Hot air from a compressor's first stage turns from the valve plate into the intercooler's pipe inside this part, which also carries the relief valve.

Taking the centre of its upper joint face as datum:

- It hangs under a flat plate with a 38 mm air hole at the centre, sealed by a gasket.
- Four M8 screws come down through the plate at ±22 mm across and ±34 mm lengthwise, and reach 16 mm into the part.
- The intercooler's G1/2 fitting screws in from the front, 42 mm below the face, its port's mouth 33 mm from the centre.
- A G1/4 elbow for the relief valve screws in from the outer side, 37 mm below the face, mouth at 28 mm.
- Cylinder fins leave 35 mm free on the inner side.
- Air is at 5 bar at most and about 150 °C. The part also carries the intercooler's weight under vibration.
- Yearly need: 1,000.

A hollow pot with a flange and two side ports is a simple cored casting, so it is sand-cast in grey iron. Only the joint face is milled; the ports are drilled and tapped in a jig.

Pressure hardly matters: 0.5 × 19 / 9 = 1 MPa in the wall. The threads set the thickness. A flat pad on the front gives the G1/2 fitting about 15 mm of thread, and the 56 mm round body gives the G1/4 elbow about 10 mm.

The flange is 64 × 88 mm, inside the 35 mm free toward the fins, and 20 mm thick, so the screws' 16 mm all lies in thread. The room starts at 38 mm to match the plate's hole and narrows downward for the core's draft, to a floor 8 mm thick. Ribs between body and flange stiffen it against the hanging intercooler.

The part in CadQuery (millimetres):

```python
"""Cooler header."""

import cadquery as cq

M8 = (8, 1.25, 6.8)
G1_4 = (13.16, 1.337, 11.8)
G1_2 = (20.96, 1.814, 19)
DRAFT = 2
PORT_D = 38
EAR_SIZE = (64, 88)
EAR_SCREWS = [(x, y) for x in (-22, 22) for y in (-34, 34)]
HEADER_H, HEADER_R, HEADER_FLANGE, HEADER_PAD, HEADER_PORT, RELIEF_PORT = 62, 28, 20, 33, -42, -37


def header_body():
    """The outside of the intercooler's inlet header; z = 0 is its joint face, and it hangs below."""
    flange = cq.Sketch().rect(*EAR_SIZE).vertices().fillet(10)
    pad = cq.Sketch().rect(34, HEADER_PAD).vertices().fillet(3)
    below = cq.Workplane("XY", origin=(0, 0, -HEADER_FLANGE))

    body = cq.Workplane("XY").placeSketch(flange).extrude(-HEADER_FLANGE, taper=DRAFT)
    body = body.union(below.circle(HEADER_R).extrude(HEADER_FLANGE - HEADER_H, taper=DRAFT))
    body = body.union(
        cq.Workplane("XY", origin=(0, -HEADER_PAD / 2, -HEADER_FLANGE))
        .placeSketch(pad)
        .extrude(HEADER_FLANGE - HEADER_H, taper=DRAFT)
    )

    rib = (
        cq.Workplane("XY", origin=(HEADER_R, 0, -HEADER_FLANGE))
        .rect(7, 6)
        .extrude(HEADER_FLANGE - HEADER_H + 4, taper=1.5)
    )
    for a in (0, 24, 78, 102, 156, 204, 336):
        body = body.union(rib.rotate((0, 0, 0), (0, 0, 1), a))  # ribs
    return body


def header_room():
    return (
        cq.Workplane("XZ")
        .polyline([(0, 0), (PORT_D / 2, 0), (PORT_D / 2 - 2, 8 - HEADER_H), (0, 8 - HEADER_H)])
        .close()
        .revolve(360, (0, 0, 0), (0, 1, 0))
        .faces("<Z")
        .edges()
        .fillet(4)
    )


screws = cq.Workplane("XY").pushPoints(EAR_SCREWS).circle(M8[0] / 2).extrude(-HEADER_FLANGE)
inlet = cq.Workplane("XZ", origin=(0, -HEADER_PAD, HEADER_PORT)).circle(G1_2[0] / 2).extrude(-24)
relief = cq.Workplane("YZ", origin=(-HEADER_R, 0, RELIEF_PORT)).circle(G1_4[0] / 2).extrude(16)

result = header_body().cut(header_room()).cut(screws).cut(inlet).cut(relief)
```
